This eye joins the pull rod of a spring balancer to a pin on a robot's swinging arm.

All positions count from the bearing's centre.
- Bearing: sealed spherical roller, 80 outside, 28 wide, its axis square to the rod.
- Rod: 60 across, its end face 80 away. In it are a relief of 37 bore, 7 deep, and then an M36 x 3 thread, 47 deep.
- Arm: the eye swings in a pocket of 72 radius. On one side a pad, 68 across and in line with the bearing, stands 24 from the bearing's middle plane; the pocket's floor round it lies 32 from that plane.
- Pull: 14 kN at rest, 41 kN at full stroke, changing with every arm movement. No push.
- Open to spray and dust.
- Quantity: 400 a year.

The pull never reverses but changes with every stroke, so I want low stress and no weld. The eye is turned from one bar of 42CrMo4 with its stud.

The M36 x 3 stud has a stress area of 865 mm²: 41,000 / 865 = 47 MPa. A 60 mm shoulder seats on the rod's end face, and the thread starts 6 mm beyond it, inside the rod's relief.

The head is a rounded body 108 across. Two milled cheeks bring it to 40 wide, which leaves 4 mm to the arm's pad. Around the 80 mm seat the wall is 10 mm at the cheeks and 14 in the middle; the two sides together carry about 39 MPa.

The seat is bored from one side, 0.04 under size for a press fit, and ends on a shoulder with a 72 mm opening. The bearing so lies in the middle, with 6 mm of eye beyond each face. Paint protects the outside.

The model, in CadQuery:

```python
"""Rod eye."""

import math
import cadquery as cq

LEAD = 1  # chamfer at the mouth of a seat
PRESS = 0.04
PIVOT_BEARING = (40, 80, 28)  # BS2-2208-2RS
EYE_WIDTH = 40
EYE_THREAD = 36

# The shoulder narrows from (54, 38) to (30, 68), with its corners rounded by 30 and 10
slope = math.atan2(54 - 30, 68 - 38)
lower = 30 * math.tan(slope / 2)
upper = 10 * math.tan(slope / 2)

body = (
    cq.Workplane("XZ")
    .moveTo(0, -54)
    .lineTo(14, -54)
    .tangentArcPoint((54, -14), relative=False)
    .lineTo(54, 38 - lower)
    .tangentArcPoint((54 - lower * math.sin(slope), 38 + lower * math.cos(slope)), relative=False)
    .lineTo(30 + upper * math.sin(slope), 68 - upper * math.cos(slope))
    .tangentArcPoint((30, 68 + upper), relative=False)
    .lineTo(30, 79.5)
    .lineTo(29.5, 80)
    .lineTo(EYE_THREAD / 2, 80)
    .lineTo(EYE_THREAD / 2, 126)
    .lineTo(EYE_THREAD / 2 - 2, 128)
    .lineTo(0, 128)
    .close()
    .revolve(360, (0, 0, 0), (0, 1, 0))
)

# Cheeks
cheek = cq.Workplane("XY").box(170, 36, 145, centered=(True, False, False)).translate((0, EYE_WIDTH / 2, -75))
body = body.cut(cheek).cut(cheek.mirror("XZ"))

# Shoulder bore
body = body.cut(cq.Workplane("XZ").circle(72 / 2).extrude(EYE_WIDTH / 2 + 1))

# Bearing seat
seat = (
    cq.Workplane("XZ", origin=(0, EYE_WIDTH / 2, 0))
    .circle((PIVOT_BEARING[1] - PRESS) / 2)
    .extrude((EYE_WIDTH + PIVOT_BEARING[2]) / 2)
)
result = (
    body.cut(seat)
    .edges(cq.selectors.NearestToPointSelector((0, EYE_WIDTH / 2, 0)))
    .chamfer(LEAD)
)
```
